Two of these rods keep a cylinder's tooling plate square while it moves 50 mm. Design one; the yearly need is 3,000.

Datum: the plate's underside, distances downwards. The rod enters the plate by 4 mm, in a 20.1 mm seat. An M10 x 25 screw holds it, with 4 mm of plate under the screw's head. The screw may have up to 11 mm of plain neck below its head.

Below the plate, the rod runs in two linear ball bushings for 20 mm shafts. Together they cover 8.5 to 68.5 mm when retracted and 58.5 to 118.5 mm when extended, and must always be filled. The rod is pushed into them from above. Nothing may reach below 135 mm.

At full stroke, 100 N acts sideways 15 mm above the datum, and a bushing can press on the rod with about 510 N. During assembly a fixture below must stop the rod turning, without touching its running surface.

Balls would soon mark a soft shaft, so the rod is 100Cr6: turned, tapped and broached while soft, then induction hardened and ground to 20 mm.

It is 127 mm long. With 4 mm in the plate it reaches 123 mm down, 4.5 mm past the bushings at full stroke. The side load bends it with 100 N x 88.5 mm, only 11 MPa, so the hollow ends cost nothing that matters.

At the top, a 10.5 mm relief, 7 mm deep, takes the screw's plain neck, so the head seats before the thread can jam. Full M10 thread follows down to 22 mm, and the screw engages 14 mm of it.

At the bottom, a 10 mm hexagon socket, 8 mm deep, lets a key hold the rod from inside. Its 10.2 mm pilot goes 11 mm deep to give the broach's chips somewhere to go. A 1 mm chamfer on this end leads the rod into the balls.

The model, in build123d:

```python
"""Guide rod. The origin is in the bottom end, 123 mm below the plate's underside; z points up, towards the plate."""

from math import radians, tan
from build123d import *

M10 = (10, 1.5, 8.5)
G14 = (13.157, 1.337, 11.8)  # G1/4, ISO 228-1
TAP_LEAD, BOTTOMING_LEAD = 2.5, 1.5  # pitches of unfinished thread at a tap's tip; every thread length below is full thread
DRILL_POINT = 140
MOUTH = 0.2  # countersink beyond a hole's diameter, a side
EDGE = 0.3
BODY_L = 96
PLATE_GAP = 8.5
GUIDE_SEAT_DEPTH = 4
GUIDE_D, GUIDE_OUT, GUIDE_CHAMFER = 20, 18.5, 1
SOCKET_AF, SOCKET_PILOT_D, SOCKET_MOUTH_D = 10, 10.2, 12
SOCKET_L, SOCKET_DRILL_L = 8, 11
GUIDE_RELIEF_D, GUIDE_RELIEF_L = 10.5, 7  # takes the screw's plain neck, so the screw can't jam before it clamps
GUIDE_THREAD_DEPTH, GUIDE_DRILL_L = 22, 29
REAR_Z = GUIDE_OUT
FRONT_Z = REAR_Z + BODY_L
PLATE_Z = FRONT_Z + PLATE_GAP
GUIDE_L = PLATE_Z + GUIDE_SEAT_DEPTH


def point_length(d, angle=DRILL_POINT):
    return d / 2 / tan(radians(angle / 2))


def tap_depth(thread, length):
    """How far the tap's tip goes for this length of full thread. A G1/4 thread, which this rod lacks, would take a bottoming tap."""
    return round(length + (BOTTOMING_LEAD if thread == G14 else TAP_LEAD) * thread[1], 1)


def half_section(*corners):
    """Half the section of a round piece, from corners (diameter, z)."""
    with BuildSketch(Plane.XZ) as section:
        with BuildLine():
            Polyline([(d / 2, z) for d, z in corners], close=True)
        make_face()
    return section.sketch


def hole(*steps, mouth=MOUTH, flat=False):
    """A stepped hole, from (diameter, depth) pairs, that goes down from z = 0. It has a countersink and the drill's point."""
    first, (last, bottom) = steps[0][0], steps[-1]
    corners, top = [(0, 0)] + [(first + 2 * mouth, 0)] * bool(mouth), mouth
    for d, depth in steps:
        corners += [(d, -top), (d, -depth)]
        top = depth
    with BuildPart() as cutter:
        revolve(half_section(*corners, (0, -bottom - (0 if flat else point_length(last)))), Axis.Z)
    return cutter.part


def tapped_hole(thread, length, drilled, flat=False):
    return hole((thread[0], tap_depth(thread, length)), (thread[2], drilled), flat=flat)


def facing(way, points):
    """Places on a face that looks this way."""
    return [Plane(origin=point, z_dir=way).location for point in points]


with BuildPart() as rod:
    with BuildSketch():
        Circle(GUIDE_D / 2)
    extrude(amount=GUIDE_L)
    chamfer(rod.edges().sort_by(Axis.Z)[0], GUIDE_CHAMFER)
    chamfer(rod.edges().sort_by(Axis.Z)[-1], EDGE)
    with Locations((0, 0, GUIDE_L)):
        add(hole((GUIDE_RELIEF_D, GUIDE_RELIEF_L)), mode=Mode.SUBTRACT)
        add(tapped_hole(M10, GUIDE_THREAD_DEPTH, GUIDE_DRILL_L), mode=Mode.SUBTRACT)
    # Socket for a 10 mm hexagon key, ISO 2936
    with Locations(facing((0, 0, -1), [(0, 0)])):
        add(hole((SOCKET_PILOT_D, SOCKET_DRILL_L), mouth=(SOCKET_MOUTH_D - SOCKET_PILOT_D) / 2), mode=Mode.SUBTRACT)
    with BuildSketch():
        RegularPolygon(SOCKET_AF / 2, 6, major_radius=False)
    extrude(amount=SOCKET_L, mode=Mode.SUBTRACT)

result = rod.part
```
